Six small rollers guide a tape winder's slotted ring from inside, on eccentric axles whose feet sit only 1.5 mm deep in a fixed boss; this part steadies their front ends, and 200 are needed a year. From the ring's axis on the boss's front face, the 3 mm axle tips stand at radius 31.5 mm, from −101.9° in steps of 38.5°, and end 5 mm forward, threaded over their last 3.3 mm, each with a thin M3 nut (ISO 4035), 5.5 mm across flats, that must stay within reach. The boss spans radii 25.5 to 32 mm and has M2.5 threads at radius 29.25 mm, at −82.25, −5.25 and 71.75°, and 2 mm dowels, standing 3 mm proud, at −43.75 and 33.25°; the ring turns outside radius 36 mm and 5.9 mm forward, the harness mouth at 180° stays open, and each tip carries up to 33 N.

With feet as shallow as these, the axles would lean under load. A cap over all six tips turns each into a beam held at both ends.

It is a C-shaped strip of 6061-T6, from radius 25.5 to 35.5 mm, which leaves 0.5 mm to the turning ring. It runs from −113 to 103°, so the mouth stays free. At 5 mm thick it keeps 0.9 mm from the ring's face in front.

The nuts must not stand proud, so each lies in a notch 2.5 mm deep and 8.5 mm wide, where its 6.4 mm corners can turn. That leaves 2.5 mm of metal round each tip, of which 1.7 mm bears on the plain part behind the thread: 33/(3 × 1.7) = 6.5 MPa of bearing pressure.

Tip holes of 3.02 mm and dowel seats are reamed in one set-up, so that the axles stand square. Three countersunk M2.5 screws hold the cap flush.

CAD program (OpenSCAD, mm):

```openscad
// Shoe cap. It holds the tips of the rollers' axles; their nuts lie under its face.

$fn = 96;
eps = 0.01;

SUNK_HEAD = 2.24;  // head diameter over thread diameter
SLIP = 0.02;  // play of a locating fit
REAM_STOCK = 0.2;  // a reamer's pilot hole is so much narrower
REAM_SHORT = 0.5;  // and so much deeper
SEAM_EDGE = 0.3;
THROAT_R = 25.5;
BOSS_R = 32;
CAP_T = 5;
CAP_TIP_R = 2;
DOWEL_D = 3;
RING_PLAY = 0.02;
RING_BORE_R = 36;
ROLLER_D = 9;
ROLLER_START = -101.5;
ROLLER_PITCH = 38.5;
ROLLERS = [for (k = [0:5]) polar(RING_BORE_R - RING_PLAY - ROLLER_D / 2, ROLLER_START + k * ROLLER_PITCH)];
THROW = 0.2;
ROLLER_SEATS = [for (at = ROLLERS) polar(THROW, heading([0, 0], at) - 90, at)];  // the eccentrics stand at mid-travel
TIP_SEAT = DOWEL_D + SLIP;
TIP_OUT = 2.5;
CAP_R = 35.5;
CAP_ARC = [-113, 103];
NUT_NOTCH_W = 8.5;
BETWEEN_ROLLERS = [for (k = [0:len(ROLLERS) - 2])
    polar((THROAT_R + BOSS_R) / 2 + 0.5, ROLLER_START + (k + 0.5) * ROLLER_PITCH)];
CAP_SCREWS = [for (k = [0:2:len(BETWEEN_ROLLERS) - 1]) BETWEEN_ROLLERS[k]];
CAP_PINS = [for (k = [1:2:len(BETWEEN_ROLLERS) - 1]) BETWEEN_ROLLERS[k]];
SCREW_D = 2.5;
SCREW_CLEAR = 2.9;
PIN_D = 2;
CAP_PIN_SEAT = 3.5;

function polar(r, angle, about = [0, 0]) = about + r * [cos(angle), sin(angle)];
function heading(a, b) = atan2(b[1] - a[1], b[0] - a[0]);

// Angle from an end of the cap to the centre of a tip's rounding at radius r.
function tip_turn(r) = asin(CAP_TIP_R / r);

// Half the cap's width, from its rim at radius r to the middle; side is 1 if the material lies outside the rim.
module half_ring(r, side) {
    turn = tip_turn(r + side * CAP_TIP_R);
    middle = (THROAT_R + CAP_R) / 2 + side * eps;
    rotate(CAP_ARC[0] + turn)
        rotate_extrude(angle = CAP_ARC[1] - CAP_ARC[0] - 2 * turn, $fn = 360)
            polygon([
                [middle, 0],
                [r + side * SEAM_EDGE, 0],
                [r, SEAM_EDGE],
                [r, CAP_T - SEAM_EDGE],
                [r + side * SEAM_EDGE, CAP_T],
                [middle, CAP_T]
            ]);
}

module tip_post() {
    cylinder(r = CAP_TIP_R - SEAM_EDGE, h = CAP_T);
    translate([0, 0, SEAM_EDGE])
        cylinder(r = CAP_TIP_R, h = CAP_T - 2 * SEAM_EDGE);
}

// Rounded end of the cap; side is the way from the end into the cap.
module tip(end, side) {
    hull()
        for (r = [THROAT_R + CAP_TIP_R, CAP_R - CAP_TIP_R])
            rotate(end + side * tip_turn(r))
                translate([r, 0, 0])
                    tip_post();
}

module cap_blank() {
    half_ring(THROAT_R, 1);
    half_ring(CAP_R, -1);
    tip(CAP_ARC[0], 1);
    tip(CAP_ARC[1], -1);
}

// Holes that run down from z = 0.
module drill(places, d, depth) {
    for (p = places)
        translate([p[0], p[1], -depth])
            cylinder(d = d, h = depth + eps);
}

module ream_blind(places, d, depth) {
    drill(places, d, depth);
    drill(places, round((d - REAM_STOCK) * 10) / 10, depth + REAM_SHORT);
}

// Clearance holes for ISO 10642 screws.
module countersink(places, d, clear, depth) {
    sink = (SUNK_HEAD - 1) * d / 2;
    drill(places, clear, depth);
    for (p = places)
        translate([p[0], p[1], -sink]) {
            cylinder(r1 = d / 2, r2 = SUNK_HEAD * d / 2, h = sink);
            translate([0, 0, sink - eps / 10])
                cylinder(r = SUNK_HEAD * d / 2, h = eps);
        }
}

module nut_notches() {
    for (at = ROLLER_SEATS)
        hull()
            for (p = [at, polar(CAP_R, heading([0, 0], at))])
                translate(p)
                    circle(d = NUT_NOTCH_W);
}

difference() {
    cap_blank();
    translate([0, 0, CAP_T]) {
        countersink(CAP_SCREWS, SCREW_D, SCREW_CLEAR, CAP_T + eps);
        drill(ROLLER_SEATS, TIP_SEAT, CAP_T + eps);
    }
    mirror([0, 0, 1])
        ream_blind(CAP_PINS, PIN_D + SLIP, CAP_PIN_SEAT);
    translate([0, 0, CAP_T - TIP_OUT])
        linear_extrude(TIP_OUT + eps)
            nut_notches();
}
```
